We need an upright mount for the camera in the nose of a racing quadcopter, 1,000 a year. Take the lens axis as datum.

The mount stands between two horizontal plates. The lower one's top face is 18.5 mm below the axis. It is 2 mm thick and has one slot on the centre line, 1.5 mm wide with 14.15 mm straight flanks. The upper one is 1.2 mm thick and has two such slots, 1.4 mm wide, centred 14.5 mm to each side. It is screwed down onto posts 37 mm long, made to 0.05 mm, and springs at about 290 N/mm if pushed up here.

The camera board is 32 mm square, with four M2 holes on a 28 mm square and a lens holder up to 22 mm across. It weighs up to 20 g and pulls with less than 1 N in flight. Nothing may rattle under propeller vibration. Stay within the upper plate's width of 53 mm.

The slots above and below can locate the mount, so it needs no screws of its own. It is a flat plate, laser-cut from 1.2 mm aluminium 7075-T6, with one 14 mm tab at the bottom and two at the top. Chamfers of 0.3 mm lead the tabs in.

In the slots alone it would rattle, with 0.2 to 0.3 mm of play fore and aft. So the edge between the upper tabs stands 37.2 mm above the lower shoulders, 0.2 mm more than the posts. The upper plate bows over it and presses with 0.2 × 290 = 58 N. With 0.1 mm on the cut and 0.05 mm on the posts, at least 0.05 mm or 15 N remains. At a friction of 0.2 that still holds 3 N.

The body is 43 mm wide. A 26 mm hole clears the lens holder. Diagonal slots, 3 mm wide, take boards on squares from 26.5 to 32 mm; they leave 1 mm of metal to the lower edge.

CAD program (OpenSCAD, mm):

```openscad
// Camera plate. Drawn flat about the lens, with its top toward +Y.

$fn = 96;

PLATE_T = 2;
DECK_T = 1.2;
STANDOFF_L = 37;
SLOT_W = 3;
CAMERA_W = 43;
CAMERA_H = STANDOFF_L;
LENS_D = 26;
CAMERA_SQUARES = [26.5, 32];  // takes the standard 32 mm camera board: four M2 on a 28 square
TAB_W = 14;
TAB_PITCH = CAMERA_W - TAB_W;
CAMERA_NIP = 0.2;  // by which the edge between the upper tabs stands higher than the posts
TAB_LEAD = 0.3;
eps = 0.01;

// Four slots at 45 degrees, for screws anywhere between two hole circles.
module diagonal_slots(near, far, width) {
    for (a = [45 : 90 : 315])
        rotate(a)
            hull()
                for (d = [near, far])
                    translate([d / 2, 0])
                        circle(d = width);
}

// Diagonal slots for boards whose holes lie on a square between two sizes.
module square_mount(squares, width) {
    diagonal_slots(squares[0] * sqrt(2), squares[1] * sqrt(2), width);
}

// A tab that stands on y = 0, with its leading corners chamfered.
module tab(height) {
    polygon([
        [-TAB_W / 2, -eps],
        [TAB_W / 2, -eps],
        [TAB_W / 2, height - TAB_LEAD],
        [TAB_W / 2 - TAB_LEAD, height],
        [-TAB_W / 2 + TAB_LEAD, height],
        [-TAB_W / 2, height - TAB_LEAD]
    ]);
}

module outline() {
    square([CAMERA_W, CAMERA_H], center = true);
    // One tab into the bottom plate, two into the top deck
    translate([0, -CAMERA_H / 2])
        mirror([0, 1])
            tab(PLATE_T);
    for (x = [-TAB_PITCH / 2, TAB_PITCH / 2])
        translate([x, CAMERA_H / 2])
            tab(DECK_T);
    // The shoulder between the upper tabs, on which the top deck presses
    translate([-TAB_PITCH / 2, 0])
        square([TAB_PITCH, CAMERA_H / 2 + CAMERA_NIP]);
}

linear_extrude(DECK_T)
    difference() {
        outline();
        circle(d = LENS_D);
        square_mount(CAMERA_SQUARES, SLOT_W);
    }
```
